This part carries a silicon wafer, 300 × 0.775, at 4,000 rpm while it is scrubbed, washed and dried at up to 60 °C. Only plastic or rubber may touch the wafer. Datum: the spindle's axis and the wafer's plane, z = 0.

- A steel hub's flange, 56 across, has its face at z −9; a spigot of 19.99 rises 5 above it. Four M4 screws come up on a circle of 44.
- Vacuum of 51 kPa arrives at the centre. A hollow O-ring, 120 × 3, seals to the wafer.
- Six M3 edge pins with heads of 5 surround the wafer with 0.25 play. They also have to fit masks 152 and 177.4 square.
- Fingers lift a 300 wafer by its edge, from two opposite sides.
- Wafers of 150 and 200 are laid by eye, with a wand 20 wide from the same two sides.
- Below, a fixed boss of 75 diameter ends at z −25.5. Water must not run over it to the bearings.
- The part passes a mouth of 316.

Forty a year.

Polypropylene stands the chemistry and is light. It is turned from a disc, then milled out and balanced.

A full disc would block fingers at the wafer's edge. I keep a disc of 214 to back the wafer under the brush, and add six arms, 14 wide, to 313 across. At 4,000 rpm an arm pulls with about 126 N on its 14 × 9 root, 1 MPa. Even thickness of 9 helps it stay flat at speed.

Three ring grooves and a cross, 1 deep, spread the vacuum inside the O-ring's groove. That groove is 2.6 deep, so the ring stands 0.4 proud before vacuum presses it flush. M3 holes for masks lie further in. Two slots of 24 admit the wand, and engraved rings 0.3 deep show where small wafers go.

Threads in plastic would creep under the steady pull of the hub's screws, so these go into metal inserts. A skirt, 79 inside, hangs 6.5 past the boss's top and throws water outward.

The model, in CadQuery:

```python
"""Chuck."""

from math import cos, hypot, radians, sin
import cadquery as cq

FINGER_BAY_ANGLE = 120
WAFER_D = 300
CHUCK_D, CHUCK_T = 214, 9  # backs the wafer under the brush, and leaves 43 of its back free between the arms; evenly thick, it stays flat at speed
CHUCK_ARMS, CHUCK_ARM_ANGLE, CHUCK_REACH, CHUCK_ARM_W, CHUCK_ARM_ROOT = 6, 30, 156.5, 14, 10
EDGE_PIN = (5, 3.5)
PIN_PLAY = 0.25
MASKS, MASK_PIN_PITCH = (152, 177.4), 80  # SEMI P1; the pins are moved inward for a mask, and end below its face
SMALL_WAFERS, CENTRING_RING = (150, 200), (1, 0.3)  # these take no pins: they are laid within a ring, so wide and deep, and held by vacuum
WAND_SLOT, WAND_SLOT_R = 24, 67  # two slots, on the two sides where fingers reach in, let a wand or tweezers under a small wafer
CHUCK_RING = (120, 3)
CHUCK_RING_WIDE = 3.6
CHUCK_RING_DEEP = 2.6
CHUCK_GROOVES, CHUCK_GROOVE = (16, 35, 54), (2, 1)  # radii; width and depth
CHUCK_SKIRT = (79, 86, 32)  # bore, outside and depth
CHUCK_SPIGOT = 20
INSERT, INSERT_PCD = (4, 5, 6), 44  # thread, outside, length


def polar(r, angle):
    return r * cos(radians(angle)), r * sin(radians(angle))


def circle_of(d, count, start=0):
    return [polar(d / 2, start + 360 * k / count) for k in range(count)]


def grid(dx, dy, at=(0, 0)):
    return [(at[0] + i * dx / 2, at[1] + j * dy / 2) for i in (-1, 1) for j in (-1, 1)]


def groove(inside, outside, depth):
    return cq.Workplane("XY").circle(outside / 2).circle(inside / 2).extrude(-depth)


def plan(frame, points):
    """Where points of a turned frame lie in the chuck's plan."""
    return [(frame * cq.Location((x, y, 0))).toTuple()[0][:2] for x, y in points]


def mask_pins(side):
    across = side + EDGE_PIN[0] + 2 * PIN_PLAY
    frame = cq.Location((0, 0, 0), (0, 0, 1), CHUCK_ARM_ANGLE)
    return plan(frame, circle_of(across, 2) + grid(MASK_PIN_PITCH, across))


WAFER_PINS = circle_of(WAFER_D + EDGE_PIN[0] + 2 * PIN_PLAY, CHUCK_ARMS, CHUCK_ARM_ANGLE)
PIN_HOLES, INSERTS = WAFER_PINS + [at for side in MASKS for at in mask_pins(side)], circle_of(INSERT_PCD, 4, 45)
INSERT_HOLE = INSERT[2] + 1


def chuck_plate():
    """A disc with an arm for each edge pin, and two slots for the wand."""
    plate = cq.Workplane("XY").circle(CHUCK_D / 2).extrude(-CHUCK_T)
    for k in range(CHUCK_ARMS // 2):
        angle = CHUCK_ARM_ANGLE + 360 * k / CHUCK_ARMS
        plate = plate.union(cq.Workplane("XY").slot2D(2 * CHUCK_REACH, CHUCK_ARM_W, angle).extrude(-CHUCK_T))
    plate = (
        plate.edges("|Z")
        .filter(lambda e: hypot(e.Center().x, e.Center().y) < CHUCK_D / 2 + 1 and abs(e.Center().y) > 1)
        .fillet(CHUCK_ARM_ROOT)
    )
    wand_slots = (
        cq.Workplane("XY")
        .pushPoints(circle_of(CHUCK_D, 2, FINGER_BAY_ANGLE))
        .slot2D(CHUCK_D - 2 * WAND_SLOT_R, WAND_SLOT, FINGER_BAY_ANGLE)
        .extrude(-CHUCK_T)
    )
    return plate.cut(wand_slots)


def chuck_blank():
    inside, outside, skirt = CHUCK_SKIRT
    # the skirt overhangs the bowl's boss
    ring = (
        cq.Workplane("XY", origin=(0, 0, -CHUCK_T))
        .circle(outside / 2)
        .circle(inside / 2)
        .extrude(CHUCK_T - skirt)
    )
    spigot = cq.Workplane("XY").circle(CHUCK_SPIGOT / 2).extrude(-CHUCK_T)
    return chuck_plate().union(ring).cut(spigot)


chuck, (wide, deep) = chuck_blank(), CHUCK_GROOVE
chuck = chuck.cut(groove(CHUCK_RING[0], CHUCK_RING[0] + 2 * CHUCK_RING_WIDE, CHUCK_RING_DEEP))
for radius in CHUCK_GROOVES:
    chuck = chuck.cut(groove(2 * radius - wide, 2 * radius + wide, deep))
for angle in (0, 90):
    chuck = chuck.cut(cq.Workplane("XY").slot2D(2 * CHUCK_GROOVES[-1] + 1, wide, angle).extrude(-deep))
for d in SMALL_WAFERS:
    chuck = chuck.cut(groove(d, d + 2 * CENTRING_RING[0], CENTRING_RING[1]))
chuck = chuck.cut(cq.Workplane("XY").pushPoints(PIN_HOLES).circle(3 / 2).extrude(-CHUCK_T))
chuck = chuck.cut(
    cq.Workplane("XY", origin=(0, 0, -CHUCK_T)).pushPoints(INSERTS).circle(INSERT[1] / 2).extrude(INSERT_HOLE)
)

result = chuck
```
